Three posts under a surveying instrument locate it in its levelling base and let a lock draw it down. Heights are from the seat where the two meet.

Above the seat, the instrument offers an M5 thread 8.5 mm deep. Below it, each post drops into a 12.7 mm reamed hole, 6 mm deep. Under that hole lies a 2 mm steel lock ring, from -6 to -8 mm. When it turns, a cam edge moves sideways to about 5 mm from the post's axis, and must then pull the post down. With the lock open, the post lifts straight out.

Levelling knobs come up to -13 mm. The worst pull on one post is 500 N. It is wet outdoors, and the instrument is swapped daily. We need 6,000 a year.

The post is round, wet and worn by daily swaps, so I turn it from 303 stainless bar and passivate it.

Its 12.6 mm body leaves 0.1 mm in the hole. At the hole's lower end it narrows to an 8 mm neck, which makes room for the cam. Under the neck a cone widens from 8 to 12.6 mm over 1.3 mm of height. At -8 mm its radius is 5.06 mm, just where the cam's lower edge arrives, so a sideways push becomes a downward pull.

The tip is at -12 mm, 1 mm clear of the knobs, and tapers to 10 mm to find its hole.

The M5 stud has a 3.9 mm undercut, so the shoulder seats flat against the instrument. The cam pulls 5 mm off the axis and, friction apart, pushes sideways with 500 × 1.3 / 2.3 = 283 N at -8 mm. That would tip the post on the shoulder's far edge, 6 mm from the axis, unless the stud holds (500 × 11.06 + 283 × 8) / 6 = 1,300 N. So the post is screwed in with 1.5 N m, which clamps it with about 1.5 / (0.2 × 0.005) = 1,500 N. In the undercut that is 1,500 / 11.9 = 126 MPa, about half of the 240 MPa at which 303 yields. A 1.5 mm slot in the tip takes a driver.

CAD program (FreeCAD, mm):

```python
"""Base foot, the right way up. The seat is at z = 40."""

import FreeCAD as App
import Part
from FreeCAD import Vector

SLOT = (1.5, 1)
PLATE = 2
SEAT = 40
FOOT_D = 12.6
LOCK_RING_Z = 32
FOOT_WAIST, FOOT_CONE = 8, (LOCK_RING_Z - 0.7, LOCK_RING_Z + 0.6)  # the cone that a cam draws down
START = SEAT - 12
TOP = SEAT + 8
WAIST_TOP = LOCK_RING_Z + PLATE + 0.6
EDGE = 0.3
NECK_EDGE = 0.22  # the narrow step above the neck has room for less

# the outer line as (radius, z), with the edges broken
BASE_FOOT = [
    (0, START),
    (10 / 2, START),
    (FOOT_D / 2, SEAT - 10),
    (FOOT_D / 2, FOOT_CONE[0]),
    (FOOT_WAIST / 2, FOOT_CONE[1]),
    (FOOT_WAIST / 2, WAIST_TOP),
    (FOOT_D / 2 - EDGE, WAIST_TOP),
    (FOOT_D / 2, WAIST_TOP + EDGE),
    (FOOT_D / 2, SEAT - EDGE),
    (FOOT_D / 2 - EDGE, SEAT),
    (3.9 / 2, SEAT),
    (3.9 / 2, SEAT + 1.5),
    (5 / 2 - NECK_EDGE, SEAT + 1.5),
    (5 / 2, SEAT + 1.5 + NECK_EDGE),
    (5 / 2, TOP - EDGE),
    (5 / 2 - EDGE, TOP),
    (0, TOP),
]


def spin(points):
    """Revolves a profile of (radius, z) about the Z axis."""
    corners = [Vector(r, 0, z) for r, z in points]
    profile = Part.Face(Part.makePolygon(corners + corners[:1]))
    return profile.revolve(Vector(0, 0, 0), Vector(0, 0, 1), 360)


def driver_slot(z, size=SLOT):
    """Across the end face of a turned piece."""
    width, depth = size
    return Part.makeBox(2 * FOOT_D, width, depth + 1, Vector(-FOOT_D, -width / 2, z - 1))


foot = spin(BASE_FOOT).cut(driver_slot(START))

result = foot
Part.show(result)
```
